- This short post joins a footrest arm to the seat frame above it, in a ride-on robot.
- Lower end: on top of a 30 mm square arm that runs fore and aft. Upper end: 135 mm higher, under a 30 mm square cross member.
- A cover plate is held against its front face by two M4 screws on the centre line, 24 and 108 mm above the lower end. The plate must lie flat, and only its front can be reached.
- If this side alone carries a 120 kg person on the footrest's front edge, the post is pushed fore and aft with 3.3 kN at each end, in opposite directions. Its bending is zero at mid-height.
- Feet kick the cover.
- Two per ride, 300 a year.

The post looks like a strut but works in bending. From mid-height to the weld is 67.5 mm, so 3.3 kN gives 223 N m there. A 30 mm square tube with a 3 mm wall has 2.48 cm³ and sees 90 MPa; a 2 mm wall would see about 120. Because both ends are welds that are loaded at every step-on, I take the 3 mm wall, in S355.

It is sawn square to 135 mm. The width matches the arm and the cross member.

The cover's screws can't have loose nuts inside a closed tube. Two 6 mm holes in the front wall take M4 blind rivet nuts. A slight countersink, 7 mm across, lets their heads sit flush so that the cover lies flat. Both holes are drilled in a jig, away from the ends, where the bending is highest.

CAD program (CadQuery, mm):

```python
"""Step post. It is drawn lying along x, with its middle at the origin: the lower end is at x = -67.5, and the front faces +z."""

import cadquery as cq

TUBE = 30
TUB_SIDE = [(236, 590), (250, 720), (345, 885)]  # (x, z)
HEAVY = (TUBE, TUBE, 3, 4)
LADDER_X = 94
STEP_Z = 460
TRAY_Z = 625
KICK_SIZE = (2 * LADDER_X + TUBE, 124)
KICK_SCREWS = [(u, v) for v in (42, -42) for u in (LADDER_X, -LADDER_X)]
KICK_Z = TUB_SIDE[0][1] - 2 - KICK_SIZE[1] / 2
NUT_HOLE = 6
NUT_SINK = 7
STEP_POST_L = TRAY_Z - TUBE - STEP_Z
STEP_POST = HEAVY, STEP_POST_L, [KICK_Z + v - STEP_Z - STEP_POST_L / 2 for u, v in KICK_SCREWS if u > 0]


def tube(section, length, drilled):
    width, height, wall, corner = section
    bore = (
        cq.Workplane("XY")
        .box(length, width - 2 * wall, height - 2 * wall)
        .edges("|X")
        .fillet(corner - wall)
    )
    return (
        cq.Workplane("XY")
        .box(length, width, height)
        .edges("|X")
        .fillet(corner)
        .cut(bore)
        .copyWorkplane(cq.Workplane("XY", origin=(0, 0, height / 2)))
        .pushPoints([(along, 0) for along in drilled])
        .cskHole(NUT_HOLE, NUT_SINK, 90, depth=TUBE / 2)
    )


result = tube(*STEP_POST)
```
